Two of these close round a live 25 x 5 mm copper bar as a plug that swivels a quarter turn in a transformer's case; 120,000 are needed a year. With y rearwards from the case's middle, the case has windows of radius 13.3 at both ends (y ±25 to ±27), a bore of radius 15.4 with two quarter openings to radius 17.9 (y 13.4 to 22.3), four keys 5 mm wide and 2.5 long before the rear lip, and a front tube, radius 16.1 to 17, whose end at y 13.4 stops the plug 3 mm forward. A 27 N spring, 26.8 inside, fills y -25 to -8; the bar's 4 mm pegs, 2 high, stand at y -22.5 below and -10 above; a 1.9 mm lead leaves behind a coil ending at y 15. Loads are 8 Nm and 300 N either way, at 100 °C, or 210 °C in a fault.

The fault temperature rules out plastics that soften early. Glass-filled PBT melts near 225 °C and is injection moulded, hollow, with walls of about 2 mm.

One shape serves above and below the bar: each half has both peg sockets and uses one. The neck has a radius of 13.1 mm for 0.2 mm of play in the windows. The body, radius 15.2, runs from y = -8, where the spring pushes, to the rear lip at 25. A notch on the crown and half a notch at each side fit the keys with 0.1 mm a flank.

A nose starts at y = 16.4, so it meets the front tube's end after 3 mm. It is also the lead's way out: a funnel to thread it, a 1.8 mm throat that grips it lightly, and a mouth of 7 mm radius to bend over. The hole lies at y = 19.5, which keeps the lead 0.5 mm off the coil when the bar is pushed forward.

The model, in CadQuery:

```python
"""Bar holder. Half of the plug that swivels in the window with the bar."""

from math import asin, cos, radians, sin, tan
import cadquery as cq

DRAFT = 1
SLOPE = tan(radians(DRAFT))
PLAY = 0.2
WALL, INSIDE_R = 2, 0.5
BOSS, WINDOW_R = 27, 13.3
TUBE_IN = 15.4
TUBE_OUT = 17.9
BAR_W = 25
BAR_T = 5
BAR_L = 120
PEG_D = 4
PEGS = [(0, -22.5), (0, -10)]
HOLDER_R, LIP, SOCKET_T = TUBE_IN - PLAY, BOSS - WALL, 1.5
NOZZLE, NOZZLE_Y, LEAD_Y = 5.2, 16.4, 19.5  # width, front face, hole: the lead clears the coil with the bar pushed
NOZZLE_L = LEAD_Y + NOZZLE / 2 - NOZZLE_Y
KEY_W = 5
KEY_H = 2.5
LOCK_L = 17
LEAD_D = 1.9  # 0.5 mm2 silicone flex
THROAT_D, THROAT_Z, BELL_R, FUNNEL_D, FUNNEL_H = LEAD_D - 0.1, HOLDER_R - WALL / 2, 7, 2.6, 0.8


def vault(radius, start, end, floor=0, taper=DRAFT):
    """The part of a cylinder along y that lies above floor, with drafted ends."""
    cylinder = cq.Workplane("XZ").circle(radius).extrude(BAR_L / 2, both=True)
    return (
        cq.Workplane("XY", origin=(0, (start + end) / 2, floor))
        .rect(3 * radius, end - start)
        .extrude(radius + 1, taper=taper)
        .intersect(cylinder)
    )


seat = BAR_T / 2 + PLAY / 4

# Notches for the rear shell's keys: one on the crown, half a one at each side
notch_h = 2 * WALL
crown_notch = (
    cq.Workplane(cq.Plane((0, LIP, WINDOW_R - 1 + notch_h), (1, 0, 0), (0, 0, -1)))
    .rect(KEY_W + PLAY + 2 * notch_h * SLOPE, 2 * (KEY_H + PLAY + notch_h * SLOPE))
    .extrude(notch_h, taper=DRAFT)
)
side_notches = cq.Workplane("XY", origin=(0, LIP, 0)).box(3 * HOLDER_R, 2 * (KEY_H + PLAY), KEY_W + PLAY)
holder = vault(HOLDER_R, LOCK_L - LIP, LIP).cut(crown_notch).cut(side_notches)

# Nozzle for the voltage lead, which is also the swivel's stop
nozzle = (
    cq.Workplane("XY", origin=(0, NOZZLE_Y + NOZZLE_L / 2, HOLDER_R - 1))
    .placeSketch(cq.Sketch().rect(NOZZLE, NOZZLE_L).vertices().fillet(INSIDE_R))
    .extrude(TUBE_OUT - PLAY - HOLDER_R + 1, taper=DRAFT)
)

body = (
    vault(WINDOW_R - PLAY, -BOSS, BOSS, seat)
    .union(holder)
    .union(nozzle)
    .cut(vault(HOLDER_R - WALL, LOCK_L - LIP + WALL, LIP - KEY_H - WALL))
    .cut(vault(WINDOW_R - WALL, -LIP, LIP))
    .cut(cq.Workplane("XY").box(BAR_W + 2 * PLAY, BAR_L, 2 * seat))
)

# Sockets for the bar's pegs; each half uses one
peg_holes = (
    cq.Workplane("XY", origin=(0, 0, seat))
    .pushPoints(PEGS)
    .circle((PEG_D + PLAY) / 2)
    .extrude(WINDOW_R, taper=DRAFT)
)
sockets = (
    cq.Workplane("XY", origin=(0, 0, seat))
    .pushPoints(PEGS)
    .circle((PEG_D + PLAY) / 2 + SOCKET_T)
    .extrude(WINDOW_R - SOCKET_T - seat, taper=-DRAFT)
    .cut(peg_holes)
)

# The lead's way out: a funnel to thread it, a throat that grips it, and a bell mouth for it to bend over
bell_angle = asin((TUBE_OUT - THROAT_Z) / BELL_R)


def bell(angle):
    """The point of the bell mouth's arc at an angle above the throat."""
    return THROAT_D / 2 + BELL_R * (1 - cos(angle)), THROAT_Z + BELL_R * sin(angle)


lead = (
    cq.Workplane("XZ", origin=(0, LEAD_Y, 0))
    .moveTo(0, 0)
    .lineTo(FUNNEL_D / 2 + SLOPE * THROAT_Z, 0)
    .lineTo(FUNNEL_D / 2, THROAT_Z - FUNNEL_H)
    .lineTo(THROAT_D / 2, THROAT_Z)
    .threePointArc(bell(bell_angle / 2), bell(bell_angle))
    .lineTo(0, TUBE_OUT)
    .close()
    .revolve(360, (0, 0, 0), (0, 1, 0))
)

result = body.union(sockets).cut(lead)
```
